- Pressure body of a DN80 butterfly valve for water: 16 bar, tested at 24. Datum: middle of the bore; stem vertical.
- Pipes: PN16 flanges, rim 200 mm, eight M16 bolts on 160 straddling the stem, raised face 138. The gap is 114, including 2 mm of rubber on each face. Each pipe is bolted separately.
- Rubber liner, 96 outside, bonded in.
- Stem bushes, pressed in: 20 outside at 48.5–68.5 and 109.5–129.5 above; 16 outside at 48.5–63.5 below. They share 8 kN along the pipe.
- Stem collar, 21 bore with O-ring, 131.5–138.7 above. A 34.9 retaining disc sits at 139, on two M3 screws 27 apart across the pipe.
- Actuator foot at 142: four M6 studs on a 50 circle at 45 degrees, nuts underneath. Its 35 bore centres on the retaining disc, which is 5.5 thick and stands 2.5 above the pad.
- M18 × 1.5 plug below the stem.
- Hosed down; 3,000 a year.

The body is a hollow shape with two flanges under pressure, so it is sand cast in ductile iron with a cored bore, then machined and painted. The mould parts on the plane of bore and stem, and the flange backs slope 1.2 degrees from it; the flanges are 17 mm thick there.

The barrel wall is 9 mm. At the 24 bar test its hoop stress is 2.4 × 48 / 9 = 13 MPa, so casting sets the wall, not pressure.

The neck is 32 mm across. That leaves 6 mm round the bushes, and lets the heads of the nearest M16 bolts slide past it, with about 0.7 mm to spare at their corners, when bolts go in from between the flanges. The top pad's underside is at 129, 29 mm above the flange rims, which gives room to fit the stud nuts.

The collar's bore has a 30-degree lead-in, so the O-ring enters without being cut. Bolt holes are broken 0.5 mm at both ends.

The model, in build123d:

```python
"""Valve body."""

import math
from typing import NamedTuple
from build123d import *

UP = (0, 0, 1)
DOWN = (0, 0, -1)
ON_BASE = (Align.CENTER, Align.CENTER, Align.MIN)
SIDES = (1, -1)
M3 = (3, 0.5)
M18_FINE = (18, 1.5)
LEAD_IN, LEAD_ANGLE = 0.4, 30  # on the edges that O-rings pass
EDGE_BREAK = 0.5  # on cut edges that a hand meets


class Holes(NamedTuple):
    """Like holes: their mouths, the way in, their size, and any thread or countersink."""
    at: list
    along: tuple
    d: float
    depth: float
    thread: tuple = ()
    thread_depth: float = 0
    sink: float = 0


def polar(r, angle):
    return r * math.cos(math.radians(angle)), r * math.sin(math.radians(angle))


def slope(angle):
    return math.tan(math.radians(angle))


def corners(x, y):
    return [(x, y), (-x, y), (-x, -y), (x, -y)]


def level(points, z):
    return [(x, y, z) for x, y in points]


def axial(d, z0, z1, *thread):
    return Holes([(0, 0, z0)], UP if z1 > z0 else DOWN, d, abs(z1 - z0), *thread)


FLANGE_D, BOLT_CIRCLE, BOLT_HOLE, BOLTS, RAISED_D = 200, 160, 18, 8, 138
FACE_TO_FACE = 114  # EN 558 series 13
LINER_Y = FACE_TO_FACE / 2
RAISED_Y, FLANGE_Y, FLANGE_BACK = LINER_Y - 2, LINER_Y - 5, 35
BARREL_R, BODY_BORE_R, SAND_DRAFT = 57, 48, 1.2
FLANGE_FACE = [(FLANGE_D / 2, FLANGE_Y - 1), (FLANGE_D / 2 - 1, FLANGE_Y), (RAISED_D / 2, FLANGE_Y), (RAISED_D / 2, RAISED_Y - 0.5),
               (RAISED_D / 2 - 0.5, RAISED_Y)]
NECK_D, NECK_COLLAR_R, PAD_D, PAD_UNDER, PAD_TOP = 32, 18.5, 74, 129, 142
BOSS_BOTTOM = -88
F05 = corners(*polar(25, 45))
SPIGOT_D = 35
SPIGOT_H = 3
RECESS_Z = PAD_TOP - SPIGOT_H
SEAT_R = 40
STEM_D = 18
STEM_FOOT_D = 14
STEM_COLLAR_D = 21
STEM_COLLAR_Z = 131.5
NECK_BUSH, FOOT_BUSH = (STEM_D, 20, 20), (STEM_FOOT_D, 16, 15)  # rings: bore, outside, length
RETAINER_SCREWS = [(s * 13.5, 0) for s in SIDES]
FLANGE_HOLES = [Holes([(x, s * FLANGE_Y, z) for x, z in (polar(BOLT_CIRCLE / 2, (k + 0.5) * 360 / BOLTS) for k in range(BOLTS))],
                      (0, -s, 0), BOLT_HOLE, 19, sink=BOLT_HOLE + 2 * EDGE_BREAK) for s in SIDES]
FLANGE_EXITS = [Holes([(x, s * (FLANGE_BACK + abs(x) * slope(SAND_DRAFT) - EDGE_BREAK), z) for x, _, z in holes.at],  # chamfers on the drafted backs
                      (0, s, 0), BOLT_HOLE, 2, sink=holes.sink + 2 * EDGE_BREAK) for s, holes in zip(SIDES, FLANGE_HOLES)]
PAD_HOLES = Holes(level(F05, PAD_TOP), DOWN, 7, 15)
PAD_RECESS = axial(SPIGOT_D, PAD_TOP, RECESS_Z)
STEM_SEATS = [axial(STEM_COLLAR_D, RECESS_Z, STEM_COLLAR_Z - 1.5), axial(NECK_BUSH[1], PAD_TOP, SEAT_R),
              axial(FOOT_BUSH[1], -SEAT_R, -70)]
RETAINER_TAPS = Holes(level(RETAINER_SCREWS, RECESS_Z), DOWN, 2.5, 10, M3, 8)
PLUG_TAP = axial(16.5, BOSS_BOTTOM, -68, M18_FINE, 15)


def outline(points):
    """A face through the points (u, v) or (u, v, corner radius)."""
    clockwise = sum(a[0] * b[1] - b[0] * a[1] for a, b in zip(points, points[1:] + points[:1])) < 0
    with BuildSketch() as sketch:
        with BuildLine():
            Polyline(*[p[:2] for p in (points[::-1] if clockwise else points)], close=True)
        make_face()
        for u, v, radius in (p for p in points if len(p) == 3):
            fillet(sketch.vertices().sort_by_distance((u, v, 0))[0], radius)
    return sketch.face()


def spun(profile, plane=Plane.XZ):
    """A profile (radius, height) revolved about the plane's second axis."""
    return Solid.revolve(plane * outline(profile), 360, Axis(plane.origin, plane.y_dir))


def post(d, z0, z1, draft=0):
    """A round boss or core of diameter d at z0, which widens by its draft toward z1."""
    return spun([(0, z0), (d / 2, z0), (d / 2 + abs(z1 - z0) * slope(draft), z1), (0, z1)])


def facing(at, way):
    return Plane(at, z_dir=way).location


def drill(*groups):
    for holes in groups:
        with Locations(*[facing(at, holes.along) for at in holes.at]):
            Cylinder(holes.d / 2, holes.depth, align=ON_BASE, mode=Mode.SUBTRACT)
            if holes.thread:
                Cylinder(holes.thread[0] / 2, holes.thread_depth, align=ON_BASE, mode=Mode.SUBTRACT)
            if holes.sink:
                Cone(holes.sink / 2, 0, holes.sink / 2, align=ON_BASE, mode=Mode.SUBTRACT)


def lead_in(*groups, size=LEAD_IN):
    for holes in groups:
        with Locations(*[facing(at, holes.along) for at in holes.at]):
            add(post(holes.d - 2 * size, 2 * size / slope(LEAD_ANGLE), 0, LEAD_ANGLE), mode=Mode.SUBTRACT)


def both_ways(half):
    return [*half, *[(p[0], -p[1], *p[2:]) for p in half[::-1]]]


def ridged(low, high, plane=Plane.XY):
    """A slab across the plane's second axis, whose faces have draft to both sides of the sand mould's parting."""
    fall = FLANGE_D * slope(SAND_DRAFT)
    section = [(-FLANGE_D, low + fall), (0, low), (FLANGE_D, low + fall), (FLANGE_D, high - fall), (0, high), (-FLANGE_D, high - fall)]
    return Solid.extrude(plane.offset(-FLANGE_D) * outline(section), plane.z_dir * 2 * FLANGE_D)


def body_casting():
    with BuildPart() as flange:
        add(spun([(0, FLANGE_BACK - 1), (FLANGE_D / 2, FLANGE_BACK - 1, 6), *FLANGE_FACE, (0, RAISED_Y)], Plane.XY))
        add(ridged(FLANGE_BACK, FACE_TO_FACE), mode=Mode.INTERSECT)
    with BuildPart() as body:
        add(spun(both_ways([(BARREL_R, FLANGE_BACK - 1.4, 4), (BARREL_R + 10, FLANGE_BACK + 3), (0, FLANGE_BACK + 3)]), Plane.XY))
        add(spun([(0, BOSS_BOTTOM), (NECK_D / 2, BOSS_BOTTOM), (NECK_D / 2, PAD_UNDER - 5, 3), (NECK_COLLAR_R, PAD_UNDER - 2),
                  (NECK_COLLAR_R, PAD_UNDER), (PAD_D / 2, PAD_UNDER), (PAD_D / 2, PAD_TOP), (0, PAD_TOP)]))
        fillet(body.edges(Select.NEW), 4)
        add([flange.part, flange.part.rotate(Axis.Z, 180)])
    return body.part


with BuildPart() as body:
    add(body_casting())
    for z in (BOSS_BOTTOM, PAD_UNDER, PAD_TOP):
        chamfer(body.faces().filter_by(Plane.XY).filter_by_position(Axis.Z, z - 1, z + 1)[0].outer_wire().edges(), EDGE_BREAK)
    Cylinder(BODY_BORE_R, FACE_TO_FACE, rotation=(90, 0, 0), mode=Mode.SUBTRACT)
    drill(*FLANGE_HOLES, *FLANGE_EXITS, PAD_HOLES, PAD_RECESS, *STEM_SEATS, RETAINER_TAPS, PLUG_TAP)
    lead_in(STEM_SEATS[0])

result = body.part
```
